- Arm of a wheelchair's swing-out console. Datum: the column's axis; x forward, y left; angles from x.
- Below: a swivel sleeve, 64 mm across, with four M5 screws on a 48 mm circle from 15°. The 25 mm column passes through.
- Above: a fixed 56 mm disc, 1 mm over the arm's top. A 1 mm thrust washer, 39.6 mm across, lies between them.
- Console: at (130, 251), three M5 screws on a 50 mm circle from 60°.
- Latch, along 30°: guides with M4 screws at 38 and 71 mm, 9.5 mm to each side; a sensor with M3 screws at 103 and 113 mm. A 12 × 14 mm pull lug, at 77 to 89 mm, passes down through the arm and moves 8 mm outward.
- Swing stop: a 10 mm pin at radius 25 mm, 240°.
- Load: 200 N down at (97, 431).
- A cover over it has a 2.5 mm wall that reaches down round the arm's edge, 0.5 mm away. It is held by four M4 screws from below, at (−32, 70), (88, −10), (132, 150) and (82, 172).
- Two cables, 6 and 2.5 mm thick, run over the arm to the console. A tie holds them down through 5 mm holes at (112, 186) and (134, 176).
- 10 a year.

All the neighbours stack above or below one level, so a flat plate is enough. I laser it from 8 mm 6061 and drill the holes in a jig.

The plate stays broad from column to console. A four-sided opening in the middle saves about 90 g. At its worst, beside that opening, some 115 mm of metal carries 200 N × 0.34 m: about 55 MPa. Thickness also gives the M4 latch screws 8 mm of thread and holds the stop pin upright.

The disc runs only 1 mm above the plate, so the four sleeve screws are countersunk flush. The column's hole is 27 mm, 1 mm clear all round, because the sleeve does the guiding.

For the latch's lug I cut a slot 20.6 × 14.6 mm. Its outer end stops the lug after 8 mm, so the pull needs no stop of its own. The swing stop's hole is reamed 0.02 mm under size for a press fit.

CAD program (CadQuery, mm):

```python
"""Crossbar."""

import math
import cadquery as cq

SIDES = (-1, 1)  # right, left
CLEAR = {3: 3.4, 4: 4.5, 5: 5.5, 6: 6.6, 8: 9, 10: 11}  # clearance holes, ISO 273
TIGHT = 0.02


def polar(radius, angle, centre=(0, 0)):
    return (centre[0] + radius * math.cos(math.radians(angle)), centre[1] + radius * math.sin(math.radians(angle)))


def ring_of(radius, count, start=0, centre=(0, 0)):
    return [polar(radius, start + 360 * k / count, centre) for k in range(count)]


TIE_D = 5
COLUMN_D = 25
BAR_OUTLINE = [(-56, -36, 36), (102, -36, 36), (190, 235, 30), (166, 294, 28), (90, 294, 28), (66, 190, 70), (-56, 100, 50)]
BAR_PLATE_T = 8
BAR_WALL = 2.5
SLEEVE_BOLTS, BAR_BOLTS = ring_of(24, 4, 15), [(-32, 70), (88, -10), (132, 150), (82, 172)]
BAR_TIES = [(112, 186), (134, 176)]
LATCH_ANGLE = 30
LATCH_TRAVEL = 8
GUIDE_U = (38, 71)
GUIDE_BOLT_V = 9.5
LUG_U = (77, 89)
INDEX_STOP = (25, 240, 10)
SENSOR_U = 108
STALK_AT = (130, 251)
STALK_BOLTS = ring_of(25, 3, 60)


def outline(corners):
    """A closed wire through corners (x, y, radius), pending on a workplane."""
    face = cq.Face.makeFromWires(cq.Wire.makePolygon([cq.Vector(x, y, 0) for x, y, _ in corners], close=True))
    for x, y, radius in corners:
        corner = min(face.Vertices(), key=lambda v: math.hypot(v.X - x, v.Y - y))
        face = face.fillet2D(radius, [corner])
    return cq.Workplane("XY").add(face.outerWire()).toPending()


def on_latch(u, v=0):
    """From the latch's frame (u along its bolt) to the crossbar's."""
    return polar(v, LATCH_ANGLE + 90, polar(u, LATCH_ANGLE))


GUIDE_BOLTS = [on_latch(u, k * GUIDE_BOLT_V) for u in GUIDE_U for k in SIDES]
SENSOR_HOLES = [(k * 5, 0) for k in SIDES]
SENSOR_BOLTS = [on_latch(SENSOR_U + u) for u, _ in SENSOR_HOLES]
CONSOLE_BOLTS = [(STALK_AT[0] + x, STALK_AT[1] + y) for x, y in STALK_BOLTS]

column = cq.Workplane("XY").circle(COLUMN_D / 2 + 1).extrude(BAR_PLATE_T)
lug_slot = (
    cq.Workplane("XY")
    .transformed(rotate=(0, 0, LATCH_ANGLE))
    .center((sum(LUG_U) + LATCH_TRAVEL) / 2 - 0.3, 0)
    .rect(LUG_U[1] - LUG_U[0] + LATCH_TRAVEL + 0.6, 14.6)
    .extrude(BAR_PLATE_T)
)
window = outline([(0, 78, 14), (84, 78, 14), (112, 150, 10), (70, 150, 14)]).extrude(BAR_PLATE_T)

bar = (
    outline(BAR_OUTLINE)
    .offset2D(-(BAR_WALL + 0.5), "intersection")
    .extrude(BAR_PLATE_T)
    .cut(column)
    .cut(lug_slot)
    .cut(window)
)

# For ISO 10642 heads, in a face that looks up.
bar = (
    bar.faces(">Z").workplane(origin=(0, 0, 0))
    .pushPoints(SLEEVE_BOLTS).cskHole(CLEAR[5], 2 * 1.12 * 5, 90)
    .pushPoints(CONSOLE_BOLTS).hole(CLEAR[5])
    .pushPoints(BAR_BOLTS).hole(CLEAR[4])
    .pushPoints(BAR_TIES).hole(TIE_D)
    .pushPoints(GUIDE_BOLTS).hole(4)
    .pushPoints(SENSOR_BOLTS).hole(3)
    .pushPoints([polar(*INDEX_STOP[:2])]).hole(INDEX_STOP[2] - TIGHT)
)

result = bar
```
